The top flange of a welded box that holds a hydraulic hammer. Datum: the tool's axis, x forward.

- Above: a bracket plate, 25 mm thick, reaches from x = -300 to 208 and 225 mm to each side. It has 12 clearance holes for M20: at x = -270 and 180 with y = ±66 and ±198, and at x = -120 and 30 with y = ±198.
- Below: the box's walls are welded on. Inside they span x = -223 to 143 and y = ±143, with 36 mm radii at the front corners.
- The whole hammer is lowered into the box from above and must pass.
- Nuts go on from beneath, outside the walls.
- Load: 77 kNm of tilting moment between bracket and box, in either direction, with hammering.
- 40 needed a year.

The hammer must drop through, so the opening equals the box's inside, 366 x 286 mm, with the same radii at the front and 8 mm in the rear corners. No ledge is left along the walls for it to catch on.

Outside, the flange repeats the bracket plate, 508 x 450 mm, and its 12 holes of 22 mm. The joint then bears over the flange's whole face.

If the joint tips about its front edge, the rear row is 478 mm away and each of its bolts takes about 31 kN. That is far below the preload of an M20 in grade 10.9, so the joint stays closed.

I choose 25 mm S355, as thick as the plate above, since both bend under the same bolts. Outline and opening are laser-cut in one go. The holes are drilled after welding, because the walls' seams shift the plate.

CAD program (build123d, mm):

```python
"""Box flange."""

from math import asin, atan2, cos, dist, sin
from build123d import *

HAMMER_FLANGE_X, HAMMER_FLANGE_W, HAMMER_FLANGE_T = (-300, 208), 450, 25
HAMMER_BOLT_X, HAMMER_BOLT_Y = (-270, -120, 30, 180), (-198, -66, 66, 198)
BOX_HALF = 155
BOX_T = 12
BOX_R = 36
BOX_REAR = -235
CLEAR = {6: 6.6, 8: 9, 10: 11, 12: 13.5, 16: 17.5, 20: 22, 24: 26}
CUT = Mode.SUBTRACT


def tangent(a, b):
    """Where the line from circle a to circle b leaves the one and meets the other."""
    heading = atan2(b[1] - a[1], b[0] - a[0]) - asin((a[2] - b[2]) / dist(a[:2], b[:2]))
    return [Vector(x - r * sin(heading), y + r * cos(heading)) for x, y, r in (a, b)]


def chain(circles, closed=False):
    """The lines and arcs of a belt laid round the circles."""
    lines = [tangent(a, b) for a, b in zip(circles, [*circles[1:], *circles[:closed]])]
    edges = []
    for k, (start, end) in enumerate(lines):
        if circles[k][2] and (k or closed):
            before = lines[k - 1]
            edges.append(Edge.make_tangent_arc(before[1], before[1] - before[0], start))
        edges.append(Edge.make_line(start, end))
    return edges


def belt(*circles):
    return Face(Wire(chain(circles, True)))


HAMMER_HOLES = [Pos(x, y) for x in HAMMER_BOLT_X for y in HAMMER_BOLT_Y if x in HAMMER_BOLT_X[::3] or y in HAMMER_BOLT_Y[::3]]


def flange_outline():
    with BuildSketch() as outline:
        with Locations((sum(HAMMER_FLANGE_X) / 2, 0)):
            RectangleRounded(HAMMER_FLANGE_X[1] - HAMMER_FLANGE_X[0], HAMMER_FLANGE_W, 15)
        with Locations(*HAMMER_HOLES):
            Circle(CLEAR[20] / 2, mode=CUT)
    return outline.sketch


BOX_INSIDE = BOX_HALF - BOX_T


def box_room(rear, play=0):
    """The inside of the box in plan, from a rear wall at x = rear."""
    side, front = BOX_INSIDE - play, BOX_INSIDE - BOX_R
    return belt((rear + play + 8, side - 8, 8), (front, front, BOX_R - play), (front, -front, BOX_R - play), (rear + play + 8, 8 - side, 8))


with BuildPart() as part:
    with BuildSketch():
        add(flange_outline())
        add(box_room(BOX_REAR + BOX_T), mode=CUT)
    extrude(amount=HAMMER_FLANGE_T)

result = part.part
```
